- Closes the top of a welding positioner's housing and carries an insulating plate with the live brush gear on it.
- Datum: centre of the housing's top, x toward the chuck. The top measures 148 mm along x and 160 mm across.
- Housing threads: four M5, at x = ±64, y = ±74.
- The insulating plate lies flat on the cover and is held by two M6 screws at x = 9, y = ±19. There is no access from below once the cover is on.
- Two live M4 screw heads, 8 mm wide and 3.1 mm high, hang under the insulating plate at x = 28 and 41, y = 0. The cover is earthed and must stay at least 4 mm from them.
- Spatter and grinding dust fall on it. Number: 600 a year.

A flat sheet is all this needs: 3 mm S235, laser-cut to the housing's 148 x 160 mm with 2 mm corners, and powder coated. Four 5.5 mm holes take the M5 screws.

The live screw heads decide the middle. At 3.1 mm they are higher than the sheet is thick, so a pocket would not do. One slot, 18 mm wide and 31 mm long, goes right through round both heads and leaves 5 mm of air on every side. The insulating plate lies over it and keeps the dust out.

The M6 screws are tightened from above with nobody able to hold a nut, so clinch nuts are pressed in from below before the cover is fitted. Their 8.7 mm holes are drilled to size, because the nuts' grip depends on that fit.

The part in OpenSCAD (millimetres):

```openscad
// Top cover. The origin lies 14 mm behind the centre of the housing's top,
// away from the chuck: x here is the brief's x plus 14. The underside is z = 0.

$fn = 96;

HEAD_REAR = -60;
HEAD_FRONT = 88;
HEAD_Y = 80;
HEAD_R = 2;
COVER_T = 3;
COVER_GRID = [128, 148];
INSULATOR_SCREWS = [[23, -19], [23, 19]];
CLINCH_HOLE = 8.7;  // for the insulator's nuts
HOLDER_SCREWS = [[42, 0], [55, 0]];
HEAD_ROOM = 18;
CLEAR = 5.5;  // M5

eps = 0.01;

function grid(size, nx = 2) =
    [for (i = [0 : nx - 1], j = [-0.5, 0.5]) [size[0] * (i - (nx - 1) / 2), size[1] * j]];

HEAD_L = HEAD_FRONT - HEAD_REAR;
HEAD_X = (HEAD_FRONT + HEAD_REAR) / 2;
COVER_SCREWS = [for (p = grid(COVER_GRID)) [HEAD_X + p[0], p[1]]];

module holes(points, d) {
    for (p = points)
        translate([p[0], p[1], -eps])
            cylinder(d = d, h = COVER_T + 2 * eps);
}

module cover() {
    difference() {
        linear_extrude(COVER_T)
            translate([HEAD_X, 0])
                offset(r = HEAD_R)
                    square([HEAD_L - 2 * HEAD_R, 2 * (HEAD_Y - HEAD_R)], center = true);
        holes(COVER_SCREWS, CLEAR);
        holes(INSULATOR_SCREWS, CLINCH_HOLE);
        hull() holes(HOLDER_SCREWS, HEAD_ROOM);  // keeps clear of the live holder's screws
    }
}

cover();
```
